A small buffer jar is pushed up by hand under a clear acrylic block and must hang there without leaking round its neck. The block has a plain round spigot, 35.4 mm in diameter, that stands 6 mm down from its underside; the jar's bore is 42 mm, with a slight flare at the mouth, and its rim comes up to that underside. This part fills the ring between the two and seals to the jar. Filled, the jar weighs 87 g. It is vented, so there is no pressure, and it is taken off for every buffer change. The fluid is a salty, watery buffer. One goes into each instrument, 300 in a year.

Between spigot and jar there are 3.3 mm all round, enough for a ring with an O-ring groove. Turning gives the groove a clean, round floor, which a seal needs. Acrylic bonds well to the acrylic block, so the inner joint is simply glued.

The bore of 35.5 mm leaves 0.05 mm a side for adhesive. The outside is 41.8 mm, 0.1 mm a side smaller than the jar, and the height of 6 mm matches the spigot. A taper 1 mm long at the lower edge leads the jar on.

The groove is 2.6 mm wide with a 38.5 mm floor, for a 38.5 × 2 O-ring. From floor to jar there are 1.75 mm, so the cord is squeezed by 12.5%. That seals and grips a load below 1 N, yet still lets go by hand. Under the groove 1.5 mm of wall remains, backed by the spigot.

The model, in build123d:

```python
"""Jar collar."""

from build123d import *

def about(half, middle=0):
    return middle - half, middle + half


JAR_BORE = 42
SPIGOT_D = 35.4
SPIGOT_H = 6
JAR_RING = (38.5, 2)


def outline(corners):
    """A sketch from corners (u, v) or (u, v, radius)."""
    turn = sum(a[0] * b[1] - b[0] * a[1] for a, b in zip(corners, corners[1:] + corners[:1]))
    with BuildSketch() as sketch:
        Polygon(*[c[:2] for c in corners][:: 1 if turn > 0 else -1], align=None)
        for u, v, radius in (c for c in corners if len(c) > 2 and c[2]):
            fillet(sketch.vertices().sort_by_distance((u, v, 0))[0], radius)
    return sketch.sketch


def turned(corners, mode=Mode.ADD):
    """Revolves a half section of (radius, z) about z."""
    revolve(Plane.XZ * outline(corners), Axis.Z, mode=mode)


r, bore, groove, (a, b) = JAR_BORE / 2 - 0.1, SPIGOT_D / 2 + 0.05, JAR_RING[0] / 2, about(1.3, SPIGOT_H / 2)
with BuildPart() as p:
    turned([(bore, 0), (r - 0.5, 0), (r, 1), (r, a), (groove, a), (groove, b), (r, b), (r, SPIGOT_H), (bore, SPIGOT_H)])

result = p.part
```
